A robot's camera hangs on a folded cross bar, and this block ties each end of the bar to a side rail so that the camera keeps its aim. Ten are needed a year, and one shape should serve both sides. Both neighbours are 2 mm sheet with an inner bend radius of 2, and the block sits inside their corners. Measure from the rail's front end and the underside of its top. The bar ends 2 mm ahead of the rail, the inner face of its front leg stands 20 ahead, and its underside is 5 mm higher. M4 screws come from the side: through the bar 10 ahead, at 1 and 12 below; through the rail 6 and 19 behind, at 10 below. Two more come down through the rail's top, 12.5 and 25.5 behind and 8 in from its side leg. Bar and camera weigh about 0.13 kg and shake at up to 3 g.

The load is only about 4 N, so fit matters more than strength. Bar and rail differ by 5 mm in height, and a solid stepped block meets both faces squarely. I saw it from 6061 flat bar and mill it: 50 mm long, 16 wide, 23 high for the first 16 mm and 18 behind.

The top edges are chamfered 2 mm, or they would ride on the 2 mm radius inside the bends. A chamfer of 1.5 mm is too little: that far from the corner the radius still stands 2 − √(2² − 0.5²) = 0.06 mm proud, and the edges touch before the faces do. At 2 mm the edges lie where the radius ends, and the faces seat. Behind the step a groove 4 long and 2 deep lets the chamfer mill run out.

The side threads go right through, so the same block fits left and right. The two top threads are blind, 9 mm deep, and stand 6.5 mm along from the rail's side threads, which leaves metal between the crossing holes. It is tumbled and anodised.

CAD program (FreeCAD, mm):

```python
"""Corner block. Ties the camera bar to a rail; its chamfers clear their bends.

The part's x runs to the rear from the block's front end, 18 ahead of the rail's; z runs up from its underside, 18 below that of the rail's top; y = 0 is the middle of its width. The constants and screws are placed on the robot, with z from the ground.
"""

import FreeCAD as App
import Part
from FreeCAD import Vector

LEFT = -1
UP = (0, 0, 1)
THIN = 2
PITCH = {2: 0.4, 2.5: 0.45, 3: 0.5, 4: 0.7, 5: 0.8, 6: 1, 10: 1.5}
THREAD_M4 = 9
TRAY_HALF = 110
RAIL_TOP = 197
BAR_TOP = 202
CORNER_FRONT, CORNER_LONG, CORNER_STEP, CORNER_WIDE, CORNER_Z, CORNER_CHAMFER = -84, 50, 16, 16, 177, 2
CORNER_GROOVE = (4, 2)


def seat(point, out):
    """The place of a screw whose head bears at point and looks along out."""
    return App.Placement(Vector(*point), App.Rotation(Vector(0, 0, 1), Vector(*out)))


def shift(x, y, z):
    return App.Placement(Vector(x, y, z), App.Rotation())


CORNER_Y = TRAY_HALF - THIN - CORNER_WIDE / 2
CORNER = shift(CORNER_FRONT, LEFT * CORNER_Y, CORNER_Z)
BAR_SCREWS = [seat((CORNER_FRONT + 8, LEFT * TRAY_HALF, z), (0, LEFT, 0)) for z in (183, 194)]
CORNER_SIDE_SCREWS = [seat((x, LEFT * TRAY_HALF, 185), (0, LEFT, 0)) for x in (-60, -47)]
CORNER_TOP_SCREWS = [seat((x, LEFT * CORNER_Y, RAIL_TOP), UP) for x in (-53.5, -40.5)]


def sunk(screws, grip):
    """The mouths of the tapped holes under what these screws grip."""
    return [screw * shift(0, 0, -grip) for screw in screws]


def slab(xs, ys, zs):
    """A box between two values on each axis."""
    return Part.makeBox(xs[1] - xs[0], ys[1] - ys[0], zs[1] - zs[0], Vector(xs[0], ys[0], zs[0]))


def prism(points, span):
    """An outline of (y, z), drawn out between two values of x."""
    corners = [Vector(span[0], y, z) for y, z in points]
    return Part.Face(Part.makePolygon(corners + corners[:1])).extrude(Vector(span[1] - span[0], 0, 0))


def pierce(solid, screws, d, place, depth=10):
    """Through holes for these screws in the piece that stands at place."""
    hole = Part.makeCylinder(d / 2, depth + 2, Vector(0, 0, -depth - 1))
    for screw in screws:
        solid = solid.cut(hole.transformed((place.inverse() * screw).toMatrix()))
    return solid


def tap(solid, mouths, d, deep, place):
    """Blind tapped holes: the thread so deep, the core hole 2.5 pitches further, then the drill's point."""
    core, bottom = (d - PITCH[d]) / 2, -deep - 2.5 * PITCH[d]
    hole = Part.makeCylinder(d / 2, deep, Vector(0, 0, -deep)).multiFuse([
        Part.makeCylinder(core, -deep - bottom, Vector(0, 0, bottom)),
        Part.makeCone(0, core, 0.6 * core, Vector(0, 0, bottom - 0.6 * core)),
    ])
    for mouth in mouths:
        solid = solid.cut(hole.transformed((place.inverse() * mouth).toMatrix()))
    return solid


half = CORNER_WIDE / 2
blocks = []
for long, top in ((CORNER_STEP, BAR_TOP), (CORNER_LONG, RAIL_TOP)):
    high = top - THIN - CORNER_Z
    blocks.append(prism([(-half, 0), (half, 0), (half, high - CORNER_CHAMFER), (half - CORNER_CHAMFER, high), (CORNER_CHAMFER - half, high), (-half, high - CORNER_CHAMFER)], (0, long)))
part = blocks[0].fuse(blocks[1]).removeSplitter()
part = part.cut(slab((CORNER_STEP, CORNER_STEP + CORNER_GROOVE[0]), (-half, half), (high - CORNER_GROOVE[1], high)))
part = pierce(part, BAR_SCREWS + CORNER_SIDE_SCREWS, 4, CORNER, CORNER_WIDE + THIN)
part = tap(part, sunk(CORNER_TOP_SCREWS, THIN), 4, THREAD_M4, CORNER)

result = part.removeSplitter()
Part.show(result)
```
